A small camera hangs under the sonar box of a research rover, beside the box's middle, and needs something to hold it, ten a year. Taking as datum the inner of two M3 inserts in the box's flat underside, the other lies 16 mm toward the camera, and the camera's flat side starts 33 mm from the datum in the same direction, with two M3 threads one above the other, level with the inserts fore and aft, 16 and 32 mm below the underside. Camera and lens weigh 185 g, centred 48 mm to the side of the datum and 33 mm ahead of it, the rover bumps over stones in dry weather, and the screws in stock are M3x8.

The two faces stand at right angles, so the bracket is an L: a leg 41 mm long and 8 mm thick under the box, and one 7 mm thick hanging beside the camera, both 26 mm wide. It is printed in PA12, which adds little weight to a head that has to balance.

For bumps I take ten times the weight, 18 N. At the screw nearer the camera, 32 mm away, that makes 0.58 N m, and beside the screw's recess the leg sees under 3 MPa in bending. The thickness is there for stiffness, to keep the picture steady. A 4 mm radius fills the inner corner.

The stock screws set the recesses. Their heads sink into 6.5 mm pockets that leave 3 mm of material under the box and 4 mm at the camera, so the threads engage 5 and 4 mm.

The model, in CadQuery:

```python
"""Camera bracket. The datum insert's mouth lies at (12, 4, -84); x runs toward the camera, -y ahead and z up."""

import cadquery as cq

SIDES = (-1, 1)
CLEAR = {2.5: 2.9, 3: 3.4, 4: 4.5, 5: 5.5, 6: 6.6, 8: 9}
BOX_BOTTOM = -84
CAMERA_W = 30
CAMERA = (60, -14, -108)
BRACKET_SCREWS = [(x, 0) for x in (12, 28)]
CAMERA_SCREWS = [(end * 8, 0) for end in SIDES]

x, low = CAMERA[0] - CAMERA_W / 2, CAMERA[2] - CAMERA_W / 2

# Screw faces: under the flange, and on the back of the camera leg
flange = cq.Workplane(cq.Plane(origin=(0, 4, BOX_BOTTOM - 8), xDir=(1, 0, 0), normal=(0, 0, -1)))
leg = cq.Workplane(cq.Plane(origin=(x - 7, CAMERA[1] + 18, CAMERA[2]), xDir=(0, 0, 1), normal=(-1, 0, 0)))

bracket = (
    cq.Workplane("XZ", origin=(0, 14, 0))
    .polyline([
        (4, BOX_BOTTOM),
        (x, BOX_BOTTOM),
        (x, low),
        (x - 7, low),
        (x - 7, BOX_BOTTOM - 8),
        (4, BOX_BOTTOM - 8),
    ])
    .close()
    .extrude(26)
    .edges(cq.selectors.NearestToPointSelector((x - 7, 1, low)))
    .fillet(2)
    .edges(cq.selectors.NearestToPointSelector((x - 7, 1, BOX_BOTTOM - 8)))
    .fillet(4)
    .edges(cq.selectors.NearestToPointSelector((4, 1, BOX_BOTTOM - 8)))
    .fillet(2)
    .copyWorkplane(flange)
    .pushPoints(BRACKET_SCREWS)
    .cboreHole(CLEAR[3], 6.5, 5)
    .copyWorkplane(leg)
    .pushPoints(CAMERA_SCREWS)
    .cboreHole(CLEAR[3], 6.5, 3)
)

result = bracket
```
